Design the large gear that turns the hollow input of a robot's waist reducer. Take the input's upper end as height zero.

- **Input:** 124 mm outside, with six M6 threads on a 108 mm circle.
- **Pinion:** 27 teeth, module 2, 20° pressure angle, 115 mm from the axis. Its teeth span −5 to +15 mm.
- **Bearing:** a 6817 ring, 85 × 110 × 13, steadies the gear. Its lower side is at +18 mm, level with the roof of the gear chamber.
- **Centre:** a fixed cable tube of 65 mm passes right through.

The gear carries up to 83 N m and turns at up to 907 r/min in fluid grease. Our suppliers can hob teeth but not grind them. We build 300 robots a year.

At 115 mm centres and module 2, the pinion's 27 teeth leave 88 for this gear. Peak tooth force is 83 N m / 0.088 m = 940 N. With a 16 mm face I estimate 630 MPa on the flanks, against about 750 MPa for 42CrMo4 tempered to 300 HB.

The steel is tempered before cutting and the teeth are hobbed last, so no later quench distorts them. The pilot and bearing seat are ground first, and the pilot locates the gear for hobbing.

The toothed disc spans −3 to +13 mm, inside the pinion's 20 mm. Its lower 3 mm forms a 124.04 mm pilot over the input. Six 6.6 mm holes take the screws. The 5 mm left under the roof suits low button heads.

A 92 mm shoulder carries the bearing at +18 mm, on an 85.02 mm seat. The 72 mm bore clears the cable tube by 3.5 mm all round.

The model, in build123d:

```python
"""Centre gear. Its lower face is on z = 0, so the input's upper end, the brief's height zero, is at z = 3."""

import math
from dataclasses import dataclass
from build123d import *

X, Y, Z = Vector(1, 0, 0), Vector(0, 1, 0), Vector(0, 0, 1)
LOW = (Align.CENTER, Align.CENTER, Align.MIN)
STOCK = 3  # machining allowance
CLEARANCE = {3: 3.4, 4: 4.5, 5: 5.5, 6: 6.6, 8: 9, 10: 11, 12: 13.5}
COUNTERBORE = {5: 9.5, 6: 11, 8: 14, 10: 18, 12: 20}
PITCH = {3: 0.5, 4: 0.7, 5: 0.8, 6: 1, 8: 1.25, 10: 1.5, 12: 1.75}
FIT = 0.04
WAIST_MODULE, WAIST_TEETH = 2, (27, 88)
GEAR_Z, GEAR_W, GEAR_ROOF = 308, 16, 329
GEAR_BEARING = (85, 110, 13)


@dataclass(frozen=True)
class Reducer:
    """A reducer unit: the case's seat on z = 0, the output face at z = face."""
    spigot: float
    spigot_l: float
    flange: float
    flange_t: float
    nose: float
    nose_z: float
    carrier: float
    face: float
    case_screws: tuple  # count, thread, circle
    out_screws: tuple
    dowel: int
    bore: float
    recess: float  # room of the first stage's spur gears
    recess_l: float
    ring: float  # bore of the O-ring in the output face


WAIST_RV = Reducer(199, 8, 244, 60, 244, 60, 176, 67, (14, 10, 222), (9, 12, 143), 10, 72, 96, 46, 110)
WAIST_INPUT_D = 124
WAIST_GEAR_CIRCLE = 108
GEAR_PILOT_L = 3


def facing(point, axis):
    """A place whose z points along axis."""
    return Location(Plane(origin=point, x_dir=Y if abs(axis.X) > 0.999 else X - axis * axis.X, z_dir=axis))


def spot(place, x=0, y=0, z=0):
    return (place * Pos(x, y, z)).position


def way(place):
    return spot(place, z=1) - spot(place)


def ring(place, circle, count, z=0, start=0):
    angles = [math.radians(start + 360 * k / count) for k in range(count)]
    return [spot(place, circle / 2 * math.cos(a), circle / 2 * math.sin(a), z) for a in angles]


GROUND = Location()


@dataclass
class Holes:
    """Holes from the given points into the work, against axis. kind: drill, tap, ream or spot. head, sink: a counterbore."""
    name: str
    points: list
    axis: Vector
    d: float
    depth: float
    kind: str = "drill"
    through: float = 0  # the drill breaks out at this depth
    head: float = 0
    sink: float = 0


@dataclass
class Seat:
    """A round seat or bore whose mouth is at centre. cored: cast hollow. inner: the opening in its floor."""
    name: str
    centre: Vector
    axis: Vector
    d: float
    depth: float
    inner: float = 0
    lead: float = 0
    cored: bool = True
    above: float = 0  # stock in front of the mouth
    island: float = 0  # a boss that stays in the middle

    @property
    def through(self):
        return self.inner > self.d - 1


@dataclass
class Flat:
    """A face that is milled across; length lies along the place's x."""
    name: str
    place: Location
    length: float
    width: float
    above: float = STOCK + 1

    @property
    def axis(self):
        return way(self.place)


@dataclass
class Pocket:
    """A pocket with round corners, sunk from the place."""
    name: str
    place: Location
    outline: list
    radius: float
    depth: float

    @property
    def axis(self):
        return way(self.place)


@dataclass
class Slot:
    """A round-ended slot with a lead-in, sunk from the place; length lies along the place's x."""
    name: str
    place: Location
    length: float
    width: float
    depth: float
    lead: float

    @property
    def axis(self):
        return way(self.place)

    def outline(self):
        with BuildSketch(Plane(self.place)) as outline:
            SlotOverall(self.length, self.width)
        return outline.sketch


def clear(name, points, axis, thread, depth, sink=0):
    return Holes(name, points, axis, CLEARANCE[thread], depth, "drill", depth, COUNTERBORE[thread] if sink else 0, sink)


def shape_of(points, radius=0, plane=Plane.XY):
    """A sketch of a polygon with rounded corners."""
    area = sum(a[0] * b[1] - b[0] * a[1] for a, b in zip(points, [*points[1:], points[0]]))
    with BuildSketch(plane) as sketch:
        Polygon(*(points if area > 0 else points[::-1]), align=None)
        if radius:
            fillet(sketch.vertices(), radius)
    return sketch.sketch


def turn(profile, place=GROUND, mode=Mode.ADD):
    """Revolves (radius, z) points about the place's z."""
    plane = Plane(place)
    revolve(shape_of(profile, plane=Plane(plane.origin, x_dir=plane.x_dir, z_dir=-plane.y_dir)), Axis(plane.origin, plane.z_dir), mode=mode)


def rod(d, start, end, place=GROUND, mode=Mode.ADD):
    with Locations(place * Pos(0, 0, min(start, end))):
        Cylinder(d / 2, abs(end - start), align=LOW, mode=mode)


def cutters(f):
    """The solids that a feature takes away."""
    with BuildPart() as cut:
        if isinstance(f, Flat):
            with Locations(f.place):
                Box(f.length, f.width, f.above, align=LOW)
        elif isinstance(f, Pocket):
            extrude(shape_of(f.outline, f.radius, Plane(f.place)), -f.depth)
        elif isinstance(f, Slot):
            extrude(f.outline(), -f.depth)
            extrude(Pos(f.axis * -f.lead) * f.outline(), f.lead, taper=-45)
        elif isinstance(f, Seat):
            r = f.d / 2
            mouth = [(r, -f.lead), (r + f.lead, 0)] if f.lead else [(r, f.above)]
            turn([(f.island / 2, -f.depth), (r, -f.depth), *mouth, (f.island / 2, mouth[-1][1])], facing(f.centre, f.axis))
        else:
            rod(f.d, -f.depth, 0)
            if f.head:
                rod(f.head, -f.sink, 0)
            if f.kind == "tap" and f.through > f.depth:
                rod(tap_drill(f.d), -f.through, 0)
    return [facing(p, f.axis) * cut.part for p in f.points] if isinstance(f, Holes) else [cut.part]


def tap_drill(thread):
    return round(thread - PITCH[thread] + 0.01, 1)


def machine(features):
    """Cuts the faces and seats, and then the holes, from the part that is being built."""
    for holes in (False, True):
        if solids := [solid for f in features if isinstance(f, Holes) == holes for solid in cutters(f)]:
            add(solids, mode=Mode.SUBTRACT)


def stepped(steps, edge, inside=False):
    """The (radius, z) line along (diameter, from, to) steps, with each outer corner chamfered."""
    line, s = [], -1 if inside else 1
    for k, (d, z0, z1) in enumerate(steps):
        before = edge and d and (k == 0 or s * (d - steps[k - 1][0]) > 2 * edge)
        after = edge and d and (k == len(steps) - 1 or s * (d - steps[k + 1][0]) > 2 * edge)
        line += [(d / 2 - s * edge, z0), (d / 2, z0 + edge)] if before else [(d / 2, z0)]
        line += [(d / 2, z1 - edge), (d / 2 - s * edge, z1)] if after else [(d / 2, z1)]
    return line


@dataclass
class Round:
    """A turned shape: (diameter, from, to) steps outside and inside, z rising."""
    outer: list
    inner: list = ()
    edge: float = 0.5

    def profile(self):
        bore = stepped(self.inner or [(0, self.outer[0][1], self.outer[-1][2])], self.edge, True)
        return stepped(self.outer, self.edge) + bore[::-1]


BACKLASH = 0.12


def involute(module, teeth, radius):
    """Half the angle that a 20 degree tooth fills at a radius."""
    pitch, pressure = module * teeth / 2, math.radians(20)
    local = math.acos(min(pitch * math.cos(pressure) / radius, 1))
    return (math.pi * module / 2 - BACKLASH) / (2 * pitch) + math.tan(pressure) - pressure - math.tan(local) + local


def tooth_gap(module, teeth):
    """The gap that follows the tooth on +x."""
    pitch = module * teeth / 2
    root, tip = pitch - 1.25 * module, pitch + module
    foot = max(pitch * math.cos(math.radians(20)), root + 0.3 * module)

    def at(k, radius, more=0):
        angle = 2 * math.pi * k / teeth + (1 - 2 * k) * (involute(module, teeth, min(radius, tip)) + more / radius)
        return radius * math.cos(angle), radius * math.sin(angle)

    with BuildSketch() as gap:
        with BuildLine():
            for k in (0, 1):
                ThreePointArc(at(k, foot), at(k, pitch), at(k, tip))
            Polyline(at(0, foot), at(0, root, 0.17 * module), at(1, root, 0.17 * module), at(1, foot))
            Polyline(at(0, tip), at(0, tip + 1), at(1, tip + 1), at(1, tip))
        make_face()
    return gap.sketch


def gear(blank, module, teeth, start, end):
    """Turns a blank and cuts its teeth between two heights."""
    turn(blank.profile())
    with BuildPart() as gap:
        extrude(Pos(0, 0, start) * tooth_gap(module, teeth), end - start, dir=Z)
    with PolarLocations(0, teeth):
        add(gap.part, mode=Mode.SUBTRACT)


def tip_d(module, teeth):
    return module * (teeth + 2) - 0.05


GEAR_SHOULDER = GEAR_ROOF - GEAR_Z
CENTRE_GEAR = Round([(tip_d(WAIST_MODULE, WAIST_TEETH[1]), 0, GEAR_W), (92, GEAR_W, GEAR_SHOULDER), (GEAR_BEARING[0] + 0.02, GEAR_SHOULDER, GEAR_SHOULDER + GEAR_BEARING[2])],
                    [(WAIST_INPUT_D + FIT, 0, GEAR_PILOT_L), (WAIST_RV.bore, GEAR_PILOT_L, GEAR_SHOULDER + GEAR_BEARING[2])])
CENTRE_GEAR_CUTS = [clear("input screws", ring(GROUND, WAIST_GEAR_CIRCLE, 6, GEAR_W), Z, 6, GEAR_W - GEAR_PILOT_L)]

with BuildPart() as wheel:
    gear(CENTRE_GEAR, WAIST_MODULE, WAIST_TEETH[1], 0, GEAR_W)
    machine(CENTRE_GEAR_CUTS)

result = wheel.part
```
